- Carries an ultrasonic sender in the rim of a robot vacuum, looking outward. 50,000 a year.
- Datum: the robot's upright axis and the floor, mm.
- Sender: metal can 10 across, 7 long, two pins 5 apart at the back. Axis at z 18.5, front at radius 149, so that its beam clears the housing.
- It sits in a slot in a 2 mm wall whose outer face is at radius 146.5. The slot is open at the top, z 12 to 26, 16.2 wide at the bottom and 17.7 at the top.
- Behind the wall, ribs 28.6 apart stand with stop faces at radius 141.75, which reach inward to 19 apart.
- A cover closes the slot at z 26.
- Load: handling and light knocks; the shell outside reaches radius 150. An arch in it, open below, leaves the sender free: about 19 wide at the sender's axis, and up to z 25.
- It should go in by hand, from above.

Dropped in from above and shut in by the cover, the holder needs no screw. It is moulded ABS: a block of 16 x 14 mm fits into the slot, and two wings, 28 mm over their tips, stand behind the wall. Wall and ribs trap them, so it can move neither out nor in.

The can enters from the front into a 10.3 mm bore and is glued against a ledge with an 8 mm hole for the pins. The ledge lies 4.3 mm deep, so 2.7 mm of the can stand proud and reach radius 149. That is still 1 mm inside the shell, which takes the knocks of walls and furniture legs. Something low and narrow, such as the corner of a book on the floor, can enter the arch and strike the can; ledge and wings then pass the knock on to the ribs.

The bore lies 0.5 mm below the block's middle to meet the height of 18.5. A short round boss at the back gives the ledge its thickness. Four 2 mm holes from behind core out the corners, where the plastic would otherwise be thick.

The model, in CadQuery:

```python
"""Sender holder. The silver can is glued in against a ledge, and stands proud of it.

The origin is the middle of the block's front face, at radius 146.3 and 19 above the floor; z points outward and y up.
"""

import math
import cadquery as cq

DRAFT = 0.7  # on walls, ribs and bosses
SEAM_Z = 26
SONAR_D = 10
SONAR_Z = 18.5
SENDER_R = 149
BARREL_D = 12.4
SONAR_L = 7
HOLDER_R = 146.3
HOLDER_W = 16
HOLDER_H = 14
HOLDER_Z = SEAM_Z - HOLDER_H / 2
WING_X = 14
WING_W = 10
WING_Z0 = -2.9
WING_Z1 = -4.4


def lean(height, angle=DRAFT):
    return abs(height) * math.tan(math.radians(angle))


def both(*places):
    return [(side * x, y) for side in (1, -1) for x, y in places]


def panel(width, height, r):
    return cq.Sketch().rect(width, height).vertices().fillet(r)


def pegs(places, d, z0, z1):
    """Round bosses or cored holes, d across at z0 and narrowing toward z1."""
    peg = cq.Solid.makeCone(
        d / 2,
        d / 2 - lean(z1 - z0),
        abs(z1 - z0),
        cq.Vector(0, 0, z0),
        cq.Vector(0, 0, math.copysign(1, z1 - z0)),
    )
    return cq.Workplane("XY").pushPoints(places).eachpoint(lambda loc: peg.moved(loc))


def holder_block(depth):
    """The block that fills a slot of the chassis' wall, with the wings that keep it there."""
    face = panel(HOLDER_W, HOLDER_H, 0.5)
    front = cq.Workplane("XY", origin=(0, 0, WING_Z0)).placeSketch(face).extrude(-WING_Z0)
    back = (
        cq.Workplane("XY")
        .placeSketch(face)
        .extrude(depth + WING_Z0, taper=DRAFT)
        .mirror("XY")
        .translate((0, 0, WING_Z0))
    )
    wings = (
        cq.Workplane("XY", origin=(0, 0, WING_Z1))
        .placeSketch(panel(2 * WING_X, WING_W, 2))
        .extrude(WING_Z0 - WING_Z1)
    )
    return front.union(back).union(wings)


SONAR_AT = [(0, SONAR_Z - HOLDER_Z)]
SENDER_BACK = SENDER_R - HOLDER_R - SONAR_L
SENDER_CORES = both((5.8, 4.7), (5.9, -5))

ledge_hole = (
    cq.Workplane("XY")
    .pushPoints(SONAR_AT)
    .circle((SONAR_D - 2) / 2)
    .extrude(SENDER_BACK - 1.2)
)

result = (
    holder_block(-WING_Z1)
    .union(pegs(SONAR_AT, BARREL_D, WING_Z1, SENDER_BACK - 1.2))
    .cut(pegs(SONAR_AT, SONAR_D + 0.3, 0, SENDER_BACK))
    .cut(ledge_hole)
    .cut(pegs(SENDER_CORES, 2, WING_Z1, -1.4))
)
```
